Four times a year we need the first driven wheel of a small robot's knee gearing, which takes up to 21 mN m from a 12-tooth motor pinion (module 0.3, shifted by +0.3, 9.6 mm between axes) and turns at up to about 950 rpm in grease. It is carried by a bronze pinion whose 3.52 mm seat, 1.9 mm long, ends at a shoulder 2 mm from a flat side plate and points toward that plate; the pair has 0.2 mm of end play in all. A larger wheel of the next stage overlaps it 2.5 mm from the same plate, so everything must run between the two.

A 9.6 mm centre distance at module 0.3 gives 64 teeth in all, so this wheel has 52. It is shifted in by 0.3 to match the pinion.

Only 2.5 mm is free between plate and next wheel. At 1.8 mm thick and against the shoulder, it has 0.2 mm to the plate and 0.5 mm to the wheel, and the seat's end stands 0.1 mm proud, so the hub touches the plate before the teeth do.

The tooth force is 21 / 1.8 = 12 N. On such a thin wheel that bends the teeth with about 12 / (1.8 x 0.3 x 0.4) = 56 N/mm², too near the yield of acetal. I hob it from 42CrMo4 bar bought already toughened, so nothing distorts afterwards.

The 3.5 mm bore is a press fit with a 0.3 mm lead-in. It passes 92 N mm, about 3 N/mm² of shear over the seat. Five 3 mm windows take off about 0.5 g.

The model, in FreeCAD:

```python
"""Step wheel."""

import math
import FreeCAD as App
import Part
from FreeCAD import Vector

LEAD_IN = 0.3


def polar(radius, angle):
    return Vector(radius * math.cos(math.radians(angle)), radius * math.sin(math.radians(angle)), 0)


MODULE_1 = 0.3
WHEEL_1 = 52
SHIFT = 0.3
BACKLASH = 0.04
STEP_W = 1.8
STEP_SEAT = 3.5
STEP_WINDOW_D, STEP_WINDOWS = 3, [polar(4.5, 72 * k) for k in range(5)]


def chained(corners):
    """A face from corners (start, middle, end) that are arcs or points, joined by straight lines."""
    edges = []
    for (start, middle, end), following in zip(corners, corners[1:] + corners[:1]):
        if (start - end).Length > 1e-6:
            edges.append(Part.Arc(start, middle, end).toShape())
        if (end - following[0]).Length > 1e-6:
            edges.append(Part.LineSegment(end, following[0]).toShape())
    return Part.Face(Part.Wire(edges))


def gear_outline(module, teeth, shift, backlash=BACKLASH):
    """Involute teeth, 20 degrees, one of them on +x."""
    pressure = math.radians(20)
    pitch, involute = module * teeth / 2, lambda a: math.tan(a) - a
    base, tip, root = pitch * math.cos(pressure), pitch + module * (1 + shift), pitch - module * (1.25 - shift)
    thick = (module * (math.pi / 2 + 2 * shift * math.tan(pressure)) - backlash) / (2 * pitch) + involute(pressure)
    start = max(base, root)
    flank = [(r, math.degrees(thick - involute(math.acos(min(base / r, 1))))) for r in (start, (2 * start + tip) / 3, tip)]
    corners = []
    for k in range(teeth):
        rising, falling = ([polar(r, 360 * k / teeth + way * a) for r, a in flank] for way in (-1, 1))
        feet = [[(polar(root, 360 * k / teeth + way * flank[0][1]),) * 3] if root < base else [] for way in (-1, 1)]
        corners += [*feet[0], tuple(rising), tuple(reversed(falling)), *feet[1]]
    return chained(corners)


def holes(d, points):
    return [Part.makeCylinder(d / 2, STEP_W, p) for p in points]


wheel = gear_outline(MODULE_1, WHEEL_1, -SHIFT).extrude(Vector(0, 0, STEP_W))
for hole in holes(STEP_WINDOW_D, STEP_WINDOWS):
    wheel = wheel.cut(hole)
wheel = wheel.cut(Part.makeCylinder(STEP_SEAT / 2, STEP_W))
wheel = wheel.cut(Part.makeCone(STEP_SEAT / 2, STEP_SEAT / 2 + LEAD_IN, LEAD_IN, Vector(0, 0, STEP_W - LEAD_IN)))

result = wheel
Part.show(result)
```
